A child climbs a short ladder to a slide and needs something to hold at the top. One frame on each side carries rungs and slide and gives that handhold. The datum is on the ground below the lowest rung bolt; distances run forward, toward the slide's exit.

- M6 rung bolts at heights 190, 387 and 565 mm, lying 0, 64 and 122 mm forward.
- A level bar at height 532 mm is welded between front and rear of the frame and carries the slide.
- The slide's side is about 657 mm high at 155 mm forward, and 634 mm from 302 to 510 mm.
- No opening above that side may reach 89 mm.
- Handhold up to 35 mm across.
- Load is 220 N from a climber plus 220 N from a slider; test at 1.5 times.
- Stands on a lawn.
- 40,000 a year.

One bent tube gives two legs and a handhold with no joint where hands go. I use 25 × 1.5 in S235. Both loads in test, 660 N, press on 111 mm² with only 6 MPa, but the rear leg leans and so it bends too. If its foot took all 660 N and the lawn gave no hold sideways, the 124 mm from the foot across to the middle rung bolt would make 82 N·m. On the drilled tube's section modulus of 412 mm³ that is 199 MPa, under the 235 MPa yield, so it is bending that limits how thin the tube may be.

The three rung bolts lie on a line that leans 18°, so the rear leg follows it. The front leg leans 5° the other way, and the feet stand about 585 mm apart.

A single bend of 175 mm radius joins the legs and tops out at 737 mm. Under it, the gap to the slide's side is about 78 mm at its highest, inside the 89 mm limit; a hoop 15 mm taller would break it. The radius is seven tube diameters, an easy bend.

The 6.6 mm rung holes go through the rear leg, all below the bend, where the tube is still round. The bar is welded on before powder coating.

The part in CadQuery (millimetres):

```python
"""Hoop. The ground is z = 0, the slide's exit lies toward -y, and the lowest rung bolt is at y = 82."""

from math import cos, radians, sin
import cadquery as cq

X = cq.Vector(1, 0, 0)
HOLE = {6: 6.6, 8: 9}  # clearance holes for M6 and M8
HOOP_D = 25
HOOP_WALL = 1.5
HOOP_R = 175
HOOP_Y = -219
HOOP_Z = 550
HOOP_LEAN = {-1: 5, 1: 18}  # front and rear leg
FIRST_STEP = 190
STEP_RISE = 197
TOP_RUNG = 565
RUNG_Z = (FIRST_STEP, FIRST_STEP + STEP_RISE, TOP_RUNG)  # two even steps up to the bed, and a bar at its entry


def hoop_leg(side, z=None):
    """On a hoop's leg at height z, or where its bend ends: z runs down the leg, x out of the hoop."""
    lean = radians(HOOP_LEAN[side])
    out, down = cq.Vector(0, side * cos(lean), sin(lean)), cq.Vector(0, side * sin(lean), -cos(lean))
    top = cq.Vector(0, HOOP_Y, HOOP_Z) + out * HOOP_R
    return cq.Plane(top if z is None else top + down * ((top.z - z) / cos(lean)), out, down)


def hoop_foot(side):
    return hoop_leg(side, HOOP_D / 2 * sin(radians(HOOP_LEAN[side]))).origin


HOOP_HOLES = [(hoop_leg(1, z).origin, hoop_leg(1).xDir, HOLE[6]) for z in RUNG_Z]


def yz(point):
    return point.y, point.z


front, rear = hoop_leg(-1), hoop_leg(1)
path = (
    cq.Workplane("YZ")
    .moveTo(*yz(hoop_foot(-1)))
    .lineTo(*yz(front.origin))
    .threePointArc((HOOP_Y, HOOP_Z + HOOP_R), yz(rear.origin))
    .lineTo(*yz(hoop_foot(1)))
)
part = (
    cq.Workplane(cq.Plane(hoop_foot(-1), X, front.zDir * -1))
    .circle(HOOP_D / 2)
    .circle(HOOP_D / 2 - HOOP_WALL)
    .sweep(path)
)
for at, way, d in HOOP_HOLES:
    part = part.cut(cq.Workplane(cq.Plane(at, X, way)).circle(d / 2).extrude((HOOP_D + 4) / 2, both=True))

result = part
```
